Upper housing for a tube heater, 3,000 a year. Origin on the bench, x right, y rearward, z up, in mm.

- A hot insert's neck, 85.8 × 54.3, rises through the top about y = 38.5. Its ears lie under z = 54.5, with 2.2 screws at (±25, 38.5 ± 32).
- A loose lid, 91 × 59.5, rests round it at z = 66.
- The base's 2.9 screws arrive at (±35.5, -61, 21) and (±40.5, 70, 49).
- Jack and rocker, on the base's wall at y = 74.6, need an opening over x = -21 to 23, z = 9 to 25.
- The control panel falls forward at 25° from y = -2, z = 63. In x and distance down it: label 86 × 67.5 from 3.5, its lower edge bowed outward at R185, its corners R4 above and R8 below; window 61 × 10 at 24, with a clear pane 66 × 15 × 1 under the label; key stems at (-17.2, 39.9), (-17.2, 61.1), (-31.9, 50.5), (-2.5, 50.5), (13.4, 43.2), (31.3, 43.2).
- Display board screws: (±37.5, 14.5 and 33.5), 8.55 deep; main board: (-26.5, 62), (10, 60), 13.15 deep.
- Warm air must escape; splashes.

I mould the shell in PC-ABS with 2.5 mm walls and a vertical pull, because almost every opening faces up or down. The rear air slots don't, so a slide forms those nine.

The sloping panel is the awkward part. Its beds for label and window pane are cut along the pull, so they leave no undercut. The board's bosses end parallel to the panel, and their backs lean to release. Their pilot holes lie 25° off the pull, so they are drilled afterwards in a jig.

The label's bed is 0.4 mm deep with 0.25 mm of play. Under each key is a dish 15 mm across with a 6 mm hole for the stem, so that the label can flex.

A plinth 3 mm high carries the lid, and the neck passes its opening with about 0.3 mm a side, a seam that silicone can fill. The base's bosses have 11 mm pilots, and ribs tie them to the walls. The rear notch is 56 × 23 mm.

The model, in FreeCAD:

```python
"""Shell."""

import math
import FreeCAD as App
import Part
from FreeCAD import Vector

WALL, DRAFT, LEAST_DRAFT = 2.5, 1, 0.6
RIM_Z, DECK_Z, FRONT_Y = 4, 63, -75
REAR_Y, REAR_R = 78, 4
CORE_W, CORNER_R, EDGE_R = 97, 12, 1.5
BOW_R, BOW_LEAN = 223, 9
SLOPE, CREASE_Y, CREASE_R = 25, -2, 12
BODY_W, FLANK_LEAN = 110.5, 4
WING_Y, WING_Z, WING_R, WING_BEVEL, WING_EDGE_R = 63, -118, 169, 51, 3  # the wings' shoulders are cones about one cross axis
PLINTH_H, BAY_Y = 3, 38.5
NOTCH_W, NOTCH_H = 56, 23  # opening for jack and rocker
VENT_W, VENT_L, VENT_PITCH, VENTS, REAR_VENT_Z = 2.5, 16, 6, 9, 42
OVERLAY_W, OVERLAY_L, OVERLAY_TOP, OVERLAY_BOW, OVERLAY_RADII = 86, 67.5, -3.5, 185, (4, 8)
RECESS = 0.4
RECESS_PLAY = 0.25
PILLOW_H = 0.4
WINDOW_W = 61
WINDOW_H = 10
WINDOW_V = -24
PANE_T, PANE_LAP = 1, 2.5
ARROWS, ARROW_X, ARROW_V = Vector(-17.2, -50.5, 0), 14.7, 10.6
PROG, START = Vector(13.4, -43.2, 0), Vector(31.3, -43.2, 0)
KEYS = {"up": ARROWS + Vector(0, ARROW_V, 0), "down": ARROWS - Vector(0, ARROW_V, 0),
        "left": ARROWS - Vector(ARROW_X, 0, 0), "right": ARROWS + Vector(ARROW_X, 0, 0),
        "program": PROG, "start": START}
KEY_HOLE, DISH_D, DISH_DEPTH = 6, 15, 0.8  # the film spans a dish under each key, and is glued only outside it
LID_W = 91
LID_D = 59.5
LID_WALL = 2.2
LID_R = 3.5
LID_PLAY = 0.4
COLLAR_W, COLLAR_D, COLLAR_R = LID_W - 2 * (LID_WALL + LID_PLAY), LID_D - 2 * (LID_WALL + LID_PLAY), 1.5
EAR_Z = 52
EAR_X = 25
EAR_Y = 32
RIB = 1.5
TOWERS = [(s * x, y, z) for x, y, z in ((35.5, -61, 21), (40.5, 70, 49)) for s in (-1, 1)]
CASE_BOSS_D = 5.8
CASE_PILOT = 2.3
CASE_PILOT_L = 11
BOARD_T = 1.6
SWITCH_H = 13
KEY_PLAY = 0.15
SPACER_H = 3
LCD_SCREWS = [(sx * 37.5, WINDOW_V + sv * 9.5) for sx in (-1, 1) for sv in (-1, 1)]
BOARD_SCREWS = [(-26.5, -62), (10, -60)]
BOSS_D = 4.4
PILOT = 1.75
PILOT_L = 7
BOARD_FACE = PILLOW_H - RECESS - KEY_PLAY - SWITCH_H
LCD_FACE = BOARD_FACE + SPACER_H + BOARD_T
PANEL_BOSSES = [(*at, LCD_FACE) for at in LCD_SCREWS] + [(*at, BOARD_FACE) for at in BOARD_SCREWS]
ABOVE = Vector(0, 0, 1)
BELOW = Vector(0, 0, -1)


def tan(degrees):
    return math.tan(math.radians(degrees))


def cos(degrees):
    return math.cos(math.radians(degrees))


PANEL = App.Placement(Vector(0, CREASE_Y, DECK_Z), App.Rotation(Vector(1, 0, 0), SLOPE))
FRONTAL = App.Rotation(Vector(1, 0, 0), 90)  # stands a profile up, facing the front
EARS = [(sx * EAR_X, sy * EAR_Y) for sx in (-1, 1) for sy in (-1, 1)]


def on_panel(x, v, height):
    return PANEL * App.Placement(Vector(x, v, height), App.Rotation())


def placed(shape, placement):
    return shape.transformed(placement.toMatrix())


def trimmed(shape, plane):
    """The part of the shape that lies below the plane."""
    return shape.cut(placed(Part.makeBox(400, 400, 400, Vector(-200, -200, 0)), plane))


def line(a, b):
    return Part.LineSegment(a, b).toShape()


def arc(a, b, c):
    return Part.Arc(a, b, c).toShape()


def trapezoid(width, height, angle):
    """A face that stands on the middle of its base."""
    x, top = width / 2, width / 2 - height / tan(angle)
    corners = [Vector(-x, 0, 0), Vector(x, 0, 0), Vector(top, height, 0), Vector(-top, height, 0)]
    return Part.Face(Part.makePolygon(corners + corners[:1]))


def rectangle(width, depth, z=0):
    x, y = width / 2, depth / 2
    return Part.makePolygon([Vector(-x, -y, z), Vector(x, -y, z), Vector(x, y, z), Vector(-x, y, z), Vector(-x, -y, z)])


def rounded_rectangle(width, depth, r, z=0):
    x, y, k = width / 2, depth / 2, r * (1 - math.sqrt(0.5))
    p = [Vector(px, py, z) for px, py in (
        (r - x, -y), (x - r, -y), (x - k, k - y),
        (x, r - y), (x, y - r), (x - k, y - k),
        (x - r, y), (r - x, y), (k - x, y - k),
        (-x, y - r), (-x, r - y), (k - x, k - y))]
    edges = []
    for i in (0, 3, 6, 9):
        edges += [line(p[i], p[i + 1]), arc(p[i + 1], p[i + 2], p[(i + 3) % 12])]
    return Part.Wire(edges)


def tapered_block(width, depth, r, height, taper):
    inset = height * tan(taper)
    return Part.makeLoft([rounded_rectangle(width, depth, r),
                          rounded_rectangle(width - 2 * inset, depth - 2 * inset, r - inset, height)], True, True)


def slot(reach, d, y=0, z=0):
    """A slot along y, with that reach between the centres of its ends."""
    r, low, high = d / 2, y - reach / 2, y + reach / 2
    return Part.Wire([
        line(Vector(r, low, z), Vector(r, high, z)),
        arc(Vector(r, high, z), Vector(0, high + r, z), Vector(-r, high, z)),
        line(Vector(-r, high, z), Vector(-r, low, z)),
        arc(Vector(-r, low, z), Vector(0, low - r, z), Vector(r, low, z))])


def circle(d):
    return Part.Wire([Part.makeCircle(d / 2)])


def bowed_prism(width, lean, inset):
    """Leaning sides, a drafted back and the bowed front."""
    high = DECK_Z - RIM_Z - inset
    prism = trapezoid(width - 2 * inset, high, 90 - lean).extrude(Vector(0, 0, 4 * REAR_Y))
    prism = placed(prism, App.Placement(Vector(0, 2 * REAR_Y, RIM_Z), FRONTAL))
    prism = trimmed(prism, App.Placement(Vector(0, REAR_Y - inset, RIM_Z), App.Rotation(Vector(1, 0, 0), DRAFT - 90)))
    bow = Part.makeCone(BOW_R - inset, BOW_R - inset - high * tan(BOW_LEAN), high, Vector(0, FRONT_Y + BOW_R, RIM_Z))
    return prism.common(bow)


def upright(shape):
    return sorted([e for e in shape.Edges if e.BoundBox.ZLength > 10], key=lambda e: e.CenterOfMass.y)


def top_edges(shape):
    """The edges of the highest face, from front to rear."""
    top = max(shape.Faces, key=lambda f: f.CenterOfMass.z)
    return sorted(top.Edges, key=lambda e: e.CenterOfMass.y)


def hull(inset):
    """The housing as a solid, that far inside its skin."""
    core = bowed_prism(CORE_W, DRAFT, inset)
    core = core.makeFillet(CORNER_R - inset, upright(core)[:2])
    core = core.makeFillet(REAR_R - inset, upright(core)[-2:])
    core = trimmed(core, on_panel(0, 0, -inset))
    core = core.makeFillet(CREASE_R - inset, top_edges(core)[:1])
    if not inset:
        core = core.makeFillet(EDGE_R, top_edges(core)[-1:])

    radius = WING_R - inset / cos(WING_BEVEL)
    axis = Vector(0, WING_Y, WING_Z)
    wings = trapezoid(BODY_W + 2 * radius / tan(WING_BEVEL), radius + 20, WING_BEVEL).translated(axis)
    body = wings.revolve(axis, Vector(1, 0, 0), 180)
    body = body.common(bowed_prism(BODY_W, FLANK_LEAN, inset))
    body = body.makeFillet(REAR_R - inset, upright(body)[-2:])
    if not inset:
        body = body.makeFillet(WING_EDGE_R, [e for e in upright(body) if abs(e.CenterOfMass.x) > CORE_W / 3][:4])
    body = trimmed(body, App.Placement(Vector(0, 0, DECK_Z - inset - 2), App.Rotation()))
    body = trimmed(body, on_panel(0, 0, -inset - 3))
    return body.fuse(core)


def overlay_outline(grow):
    x, top, bow = OVERLAY_W / 2 + grow, OVERLAY_TOP + grow, OVERLAY_BOW + grow
    upper, lower = OVERLAY_RADII[0] + grow, OVERLAY_RADII[1] + grow
    k = upper * (1 - math.sqrt(0.5))
    centre = Vector(0, OVERLAY_TOP - OVERLAY_L + OVERLAY_BOW, 0)
    corner = centre + Vector(x - lower, -math.sqrt((bow - lower) ** 2 - (x - lower) ** 2), 0)
    out = (corner - centre) * (1 / (bow - lower))
    middle = out + Vector(1, 0, 0)
    middle.normalize()
    right = [Vector(x - upper, top, 0), Vector(x - k, top - k, 0), Vector(x, top - upper, 0),
             Vector(x, corner.y, 0), corner + middle * lower, corner + out * lower]
    left = [Vector(-p.x, p.y, 0) for p in right]
    return Part.Wire([
        line(left[0], right[0]),
        arc(right[0], right[1], right[2]),
        line(right[2], right[3]),
        arc(right[3], right[4], right[5]),
        arc(right[5], centre - Vector(0, bow, 0), left[5]),
        arc(left[5], left[4], left[3]),
        line(left[3], left[2]),
        arc(left[2], left[1], left[0])])


def boss(d, length, at):
    """A drafted boss that stands on its end face."""
    return Part.makeCone(d / 2, d / 2 + length * tan(LEAST_DRAFT), length, at)


def panel_boss(length):
    """Its end lies parallel to the panel, at z = 0; its back leans so that it leaves the mould."""
    lean = length * tan(SLOPE + DRAFT)
    return Part.makeLoft([slot(0.4, BOSS_D),
                          slot(0.4 + lean, BOSS_D + 2 * length * tan(LEAST_DRAFT), lean / 2, length)], True, True)


def panel_prism(outline, x, v, height, pull):
    """An outline parallel to the panel, extruded along the pull."""
    return placed(Part.Face(outline), on_panel(x, v, height)).extrude(pull)


def moulded_shell():
    ribs = []  # they tie the base's bosses to the walls
    skin = hull(WALL / 4)
    rib_h = CASE_PILOT_L + 1
    grow = 2 * rib_h * tan(LEAST_DRAFT)
    for x, y, z in TOWERS:
        rib = Part.makeLoft([rectangle(RIB, 6), rectangle(RIB + grow, 6 + grow, rib_h)], True, True)
        ribs.append(rib.translated(Vector(x, y + math.copysign(5, y), z + 1)).common(skin))

    shell = hull(0).cut(hull(WALL))

    # plinth
    plinth = tapered_block(LID_W + 0.2, LID_D + 0.2, LID_R, PLINTH_H, 2 * DRAFT)
    shell = shell.fuse(plinth.translated(Vector(0, BAY_Y, DECK_Z)))

    # opening for the collar
    opening = tapered_block(COLLAR_W + 0.6, COLLAR_D + 0.6, COLLAR_R, WALL + PLINTH_H, DRAFT)
    shell = shell.cut(opening.translated(Vector(0, BAY_Y, DECK_Z - WALL)))

    # bosses for the base
    for at in TOWERS:
        shell = shell.fuse(boss(CASE_BOSS_D, CASE_PILOT_L + WALL - 0.5, Vector(*at)))
        shell = shell.cut(Part.makeCone(CASE_PILOT / 2 + 0.05, CASE_PILOT / 2 - 0.05, CASE_PILOT_L, Vector(*at)))
    for rib in ribs:
        shell = shell.fuse(rib)

    # bosses for the collar
    for x, y in EARS:
        at = Vector(x, BAY_Y + y, EAR_Z + WALL)
        shell = shell.fuse(boss(BOSS_D, DECK_Z - EAR_Z - WALL - 1, at))
        shell = shell.cut(Part.makeCylinder(PILOT / 2, DECK_Z - EAR_Z - WALL - 2, at))

    for x, v, face in PANEL_BOSSES:
        shell = shell.fuse(placed(panel_boss(-face - WALL + 0.3), on_panel(x, v, face)))

    # beds of overlay and pane, cut along the mould's pull
    shell = shell.cut(panel_prism(overlay_outline(RECESS_PLAY), 0, 0, -RECESS, ABOVE * WALL))
    pane = rounded_rectangle(WINDOW_W + 2 * (PANE_LAP + 0.4), WINDOW_H + 2 * (PANE_LAP + 0.4), 1)
    shell = shell.cut(panel_prism(pane, 0, WINDOW_V, -RECESS - PANE_T, ABOVE * WALL))

    # dishes under the keys
    for at in KEYS.values():
        shell = shell.cut(panel_prism(circle(DISH_D), at.x, at.y, -RECESS, BELOW * DISH_DEPTH))

    window = rounded_rectangle(WINDOW_W + 0.5, WINDOW_H + 1.5, 0.5)
    openings = [panel_prism(window, 0, WINDOW_V, -WALL / 2, ABOVE * (2 * WALL))]
    for at in KEYS.values():
        openings.append(panel_prism(circle(KEY_HOLE), at.x, at.y, -WALL / 2, ABOVE * (2 * WALL)))
    for opening in openings:
        shell = shell.cut(opening.translated(BELOW * WALL))

    # notch and vents in the rear wall
    depth = Vector(0, 0, WALL + 1.5)
    notch = trapezoid(NOTCH_W, NOTCH_H, 87).extrude(depth)
    shell = shell.cut(placed(notch, App.Placement(Vector(0, REAR_Y, RIM_Z), FRONTAL)))
    vent = Part.Face(slot(VENT_L - VENT_W, VENT_W)).extrude(depth)
    for i in range(VENTS):
        x = (i - (VENTS - 1) / 2) * VENT_PITCH
        shell = shell.cut(placed(vent, App.Placement(Vector(x, REAR_Y, REAR_VENT_Z), FRONTAL)))
    return shell


shell = moulded_shell()
for place in PANEL_BOSSES:  # pilot holes square to the panel are drilled
    shell = shell.cut(placed(Part.makeCylinder(PILOT / 2, PILOT_L), on_panel(*place)))

result = shell.removeSplitter()
Part.show(result)
```
